Design the winding for one tooth of a twelve-tooth, eight-pole motor. Four such coils in series make a phase, and the phases are star connected. Each tooth carries 0.65 mWb at most. We need at least 0.6 N m/A, and no more than 1.6 ohm between leads, at 4.8 A rated on a 310 V bus.

From the shaft axis: the tooth is 8 mm wide with parallel sides, lined with 0.25 film, and the core is 55 long. Usable slot depth runs from radius 32.2 to 43.2. The neighbouring coil's half begins at 15° from the tooth's centre line. A winding needle works through a 2.6 mm mouth between them.

At each end the wire crosses a half-round saddle of 4 mm radius, centred 3.25 above the core. Keep end turns within 13 mm of the core, and bring both ends out at the rear. Yearly: 120,000.

Torque per ampere sets the turns. With 37 on each tooth, a phase has 148, and √3 × 4 × 148 × 0.00065 × 0.95 gives 0.63 N m/A; the 0.95 averages the voltage over each 60° switching step.

The slot then sets the wire: 0.9 mm copper, 0.93 over its enamel, needle-wound straight onto the tooth and varnished. A turn averages about 162 mm, so two phases have some 48 m of 0.64 mm² wire, about 1.3 ohm before the links.

Turns lie at a pitch of 1.05, which gives the needle some play. Five layers nest 0.87 apart. The first fills the whole tooth and the later ones start farther out, because the slot widens outward. That leaves about 2 mm between neighbouring coils at the narrowest place.

The wire runs straight through the slot and turns in half circles over the saddles, with its top 12.1 mm above the core. Both tails point to the rear and are drawn to 6.5 mm from the core. The wire isn't cut there: it runs on to the next coil of its phase, to the phase's terminal or to the star point.

CAD program (FreeCAD, mm):

```python
"""Coil."""

import math

import FreeCAD as App
import Part
from FreeCAD import Vector

SHEET_T, SHEETS = 0.5, 110
STACK_L = SHEET_T * SHEETS
TOOTH_W = 8
LINER_T = 0.25
LINER_PROUD = 3
WIRE_D = 0.93
WIRE_PITCH = 1.05               # leaves the needle some play
FIRST_TURN = 32.65              # from the axis
SIDE_STEP, END_STEP = 0.87, 0.1 # the layers nest in the slot, and ride higher where they cross at the ends
LAYERS = (0, 18), (18, 3), (3, 18), (18, 7), (7, 17)    # first and last half turn of each, in half pitches
COIL_TAIL = 6.5


def coil_runs():
    """Start and end of each straight run of the wire along a tooth that lies on +x. z = 0 is the middle of the core; both tails point to the rear, which is -z."""
    sides = [(layer, step) for layer, (first, last) in enumerate(LAYERS)
             for step in range(first, last + (1 if last > first else -1), 1 if last > first else -1)]
    bends = [STACK_L / 2 + LINER_PROUD + (a + b) / 2 * END_STEP for (a, _), (b, _) in zip(sides, sides[1:])]
    ends = [STACK_L / 2 + COIL_TAIL, *bends, STACK_L / 2 + COIL_TAIL]
    runs = []
    for k, (layer, step) in enumerate(sides):
        way = -1 if k % 2 else 1
        x, y = FIRST_TURN + step * WIRE_PITCH / 2, TOOTH_W / 2 + LINER_T + WIRE_D / 2 + layer * SIDE_STEP
        runs.append((Vector(x, way * y, -way * ends[k]), Vector(x, way * y, way * ends[k + 1])))
    return runs


def make_coil():
    runs = coil_runs()
    edges = [Part.LineSegment(*runs[0]).toShape()]
    for (_, end), (start, far_end) in zip(runs, runs[1:]):
        # half a circle, which leaves the run along z
        radius = end.distanceToPoint(start) / 2
        top = (end + start) * 0.5 + Vector(0, 0, math.copysign(radius, end.z))
        edges.append(Part.Arc(end, top, start).toShape())
        edges.append(Part.LineSegment(start, far_end).toShape())
    wire = Part.Wire(edges)
    profile = Part.Wire([Part.Circle(runs[0][0], Vector(0, 0, 1), WIRE_D / 2).toShape()])
    return wire.makePipeShell([profile], True, False)


result = make_coil()
Part.show(result)
```
